An emergency stop in a box is to be mounted on the outside of a shredder's hopper, on a 3 mm steel wall that leans out by 14 degrees, centred 170 mm up the slope from the wall's foot; this piece is what it is screwed to. The box is 72 mm square, with 4 mm thick lugs above and below that make it 110 mm long overall and have holes for M6 screws 92 mm apart. People hit the button by hand, with perhaps 200 N, the hopper shakes in use, and 120 are needed a year.

The hopper's wall is too thin to hold the box by itself: an M6 thread in 3 mm has only three turns, and a through hole would let screw tips into the waste. A pad of 8 mm S235, welded to the wall, solves both.

With a 12 mm screw, a 1.6 mm washer and the 4 mm lug, 6.4 mm of thread engages and the tip stays 1.6 mm short of the wall. The wall closes the threaded holes from behind.

The outline of 72 x 110 mm follows the box with its lugs, so the box is backed over its whole foot when someone hits the button. The blank is laser cut, and the two holes, 46 mm either side of the middle, are drilled and tapped.

The part in FreeCAD (millimetres):

```python
"""Station pad."""

import FreeCAD as App
import Part
from FreeCAD import Vector

STATION_W = 72
STATION_LUG_W = 18
STATION_SCREW_Y = 46
STATION_PAD_T = 8


def plate(x0, x1, y0, y1, thickness, holes=()):
    """A rectangle standing on z = 0, with through holes (x, y, diameter)."""
    part = Part.makeBox(x1 - x0, y1 - y0, thickness, Vector(x0, y0, 0))
    for x, y, diameter in holes:
        part = part.cut(Part.makeCylinder(diameter / 2, thickness + 2, Vector(x, y, -1)))
    return part


AWAY = {"lower": -1, "upper": 1}
STATION_SCREWS = [(0, way * STATION_SCREW_Y) for way in AWAY.values()]

reach = STATION_SCREW_Y + STATION_LUG_W / 2

result = plate(-STATION_W / 2, STATION_W / 2, -reach, reach, STATION_PAD_T, [(x, y, 6) for x, y in STATION_SCREWS])
Part.show(result)
```
